Each leg of a duplex fibre cord carries an identification mark near its plug.

- The mark needs a plain round surface at least 9 mm long.
- It sits where a shrink tube, 2.7 mm across, ends on the cord's 2.0 mm jacket. The last 3 mm of the tube is available to hold it.
- It must stay put when the cord is handled, without squeezing the jacket, and must bend with the cord.
- It is threaded on before the plug is fitted and pushed into place later by hand.
- Indoor use. With four to a cord, two million are needed a year.

A plain sleeve does this job, so the part is one constant section: TPE tube, extruded and cut to 10.5 mm. That needs no mould, and the soft material bends with the cord.

The bore is 2.5 mm. Pushed 3 mm over the end of the 2.7 mm shrink tube, it stretches by 0.2 mm and grips by itself. The other 7.5 mm lies over the 2.0 mm jacket with 0.25 mm of room all round, so it does not press on the fibre and slides easily while it is being threaded. The outside is 3.7 mm across, which gives a 0.6 mm wall and a smooth surface for the print along its whole length.

CAD program (CadQuery, mm):

```python
"""Marker."""

import cadquery as cq

MARKER_D = 3.7
MARKER_L = 10.5
MARKER_BORE = 2.5

result = (
    cq.Workplane("YZ")
    .circle(MARKER_D / 2)
    .circle(MARKER_BORE / 2)
    .extrude(MARKER_L)
)
```
